- Floor of the welded frame of a 113.5 kg indoor robot; 200 a year. Datum: body centre, x forward, mm.
- Fits inside a 1.5 mm skin, 770 x 572 outside, corners R55.
- Casters pass through at (-286, ±216) and (261, ±216), sweeping radius 64.
- Drive wheels, 152 diameter x 45, pass through at (-32, ±235), axles level with the plate.
- Arm, brake and motor lead dip through x -99 to 10, |y| 123 to 212. The arm, 29.6 wide at y = ±165, runs on to its pivot at x = 148.
- Pivot blocks, reaching x = 168: M6 at x = 116 and 160, 6 mm dowels at x = 131, all 23.5 either side of the arm's middle. Thrust 200 N each.
- Battery tray: M5 at x = -180 and 38, y = ±60.
- Skin: M4 at x = -190, 63 and 316, y = ±272.
- Floor sensors: 14 mm plugs at (-163, ±150) facing sideways and (-335, ±132) facing back, 30° outward; M4 20 either side, across the view.

The plate joins many positions in one plane and is welded to the frame, so I laser cut it from 6 mm S235, then drill and tap it in a jig. The outline stands 3.5 mm inside the body's.

Caster wells are 136 mm across, 4 mm clear of the sweep. They reach y = 284, past the plate's edge at 282.5, so a 60 mm wide mouth removes the thin horns that would remain. Wheel openings are 164 x 57 mm, 6 mm clear all round.

The pivot blocks' screws pass through 6.6 mm holes. Their dowels enter 6.2 mm holes, which place the block within 0.1 mm each way. Tray and sensor screws have threads in the plate, so no loose nuts are needed.

Three windows with R20 corners, on the middle line, save about 2.7 kg.

The part in CadQuery (millimetres):

```python
"""Bottom plate."""

import math
import cadquery as cq

LENGTH = 770
WIDTH = 572
CORNER_R = 55
SIDE = WIDTH / 2
SKIN = 1.5
CLEAR = {3: 3.4, 4: 4.5, 5: 5.5, 6: 6.6, 8: 9}  # ISO 273 medium
SIDES = (-1, 1)
CORNERS = [(1, 1), (-1, 1), (-1, -1), (1, -1)]
WHEEL_X = -32
WHEEL_Y = 235
WHEEL_D = 152
WHEEL_W = 45
CASTER_XS = (-286, 261)
CASTER_Y = 216  # as far out as a wheel can swivel inside the skirt
CASTER_WELL_D = 136
CASTER_WELL_MOUTH = 60
CASTERS = [(x, s * CASTER_Y) for x in CASTER_XS for s in SIDES]
ARM_Y = 165
ARM_L = 180
PIVOT_X = WHEEL_X + ARM_L
PIVOT_GAP = 34
FORK_X = (-40, 20)
FORK_W = 60
FORK_SCREWS, FORK_DOWELS = ([(x, s * (FORK_W + PIVOT_GAP) / 4) for x in xs for s in SIDES] for xs in ((-32, 12), (-17,)))
FORK_DOWEL_D = 6
FORK_DOWEL_SLIP = FORK_DOWEL_D + 0.2
PIVOT_SCREWS, PIVOT_DOWELS = ([(PIVOT_X + x, s * ARM_Y + y) for s in SIDES for x, y in points] for points in (FORK_SCREWS, FORK_DOWELS))
BASE_T = 6
BASE_GAP = 3.5
BASE_WINDOWS = [(-286, (130, 140)), (-71, (160, 140)), (261, (130, 140))]  # under the battery and the frame's two cross channels, which carry the casters
ARM_OPENING = ((-105, 18), (120, 213))
SHELL_LUG_HOLE = 12.5
LOW_LUGS = [(x, s * (SIDE - SKIN - SHELL_LUG_HOLE)) for x in (-190, 63, 316) for s in SIDES]
BATTERY_X = -71
STRAP_Y = 60
STRAP_HOLE_X = 109
STRAP_BOLTS = [(BATTERY_X + a * STRAP_HOLE_X, b * STRAP_Y) for a, b in CORNERS]
FLANK_SENSOR, REAR_SENSOR, REAR_SENSOR_TURN = (-163, 150), (-335, 132), 30  # under the bottom plate; the rear ones look back and that far outward
SENSOR_EARS = 20
SENSOR_HOLE = 16
FLOOR_SENSORS = [(x, s * y, s * heading) for (x, y), heading in ((FLANK_SENSOR, 90), (REAR_SENSOR, 180 - REAR_SENSOR_TURN)) for s in SIDES]
SENSOR_SCREWS = [(x - s * SENSOR_EARS * math.sin(math.radians(heading)), y + s * SENSOR_EARS * math.cos(math.radians(heading))) for x, y, heading in FLOOR_SENSORS for s in SIDES]


def holes(points, d):
    """Round holes through the plate, as a cutter."""
    return cq.Workplane("XY").pushPoints(points).circle(d / 2).extrude(BASE_T)


def rounded(length, width, r, x=0, y=0):
    """A block of the plate's thickness with rounded corners, centred on x, y."""
    return (
        cq.Workplane("XY")
        .box(length, width, BASE_T, centered=(True, True, False))
        .edges("|Z")
        .fillet(r)
        .translate((x, y, 0))
    )


def opening(x, y, r):
    """A rounded window between the given edges, as a cutter."""
    return rounded(abs(x[1] - x[0]), abs(y[1] - y[0]), r, sum(x) / 2, sum(y) / 2)


plate = rounded(LENGTH - 2 * BASE_GAP, WIDTH - 2 * BASE_GAP, CORNER_R - BASE_GAP)
plate = plate.cut(holes(CASTERS, CASTER_WELL_D))
plate = plate.cut(
    cq.Workplane("XY")
    .pushPoints([(x, s * SIDE) for x in CASTER_XS for s in SIDES])
    .rect(CASTER_WELL_MOUTH, CASTER_WELL_MOUTH)
    .extrude(BASE_T)
)
for s in SIDES:
    plate = (
        plate.cut(rounded(WHEEL_D + 12, WHEEL_W + 12, 6, WHEEL_X, s * WHEEL_Y))
        .cut(opening(ARM_OPENING[0], [s * y for y in ARM_OPENING[1]], 6))  # the arm, the brake and the motor's lead dip through
        .cut(opening((WHEEL_X, PIVOT_X + FORK_X[1]), [s * ARM_Y + b * PIVOT_GAP / 2 for b in SIDES], 6))
    )
for x, size in BASE_WINDOWS:
    plate = plate.cut(rounded(*size, 20, x))
plate = (
    plate.cut(holes(PIVOT_SCREWS, CLEAR[6]))
    .cut(holes(PIVOT_DOWELS, FORK_DOWEL_SLIP))
    .cut(holes(LOW_LUGS, CLEAR[4]))
    .cut(holes(STRAP_BOLTS, 5))
    .cut(holes([(x, y) for x, y, _ in FLOOR_SENSORS], SENSOR_HOLE))
    .cut(holes(SENSOR_SCREWS, 4))
)

result = plate
```
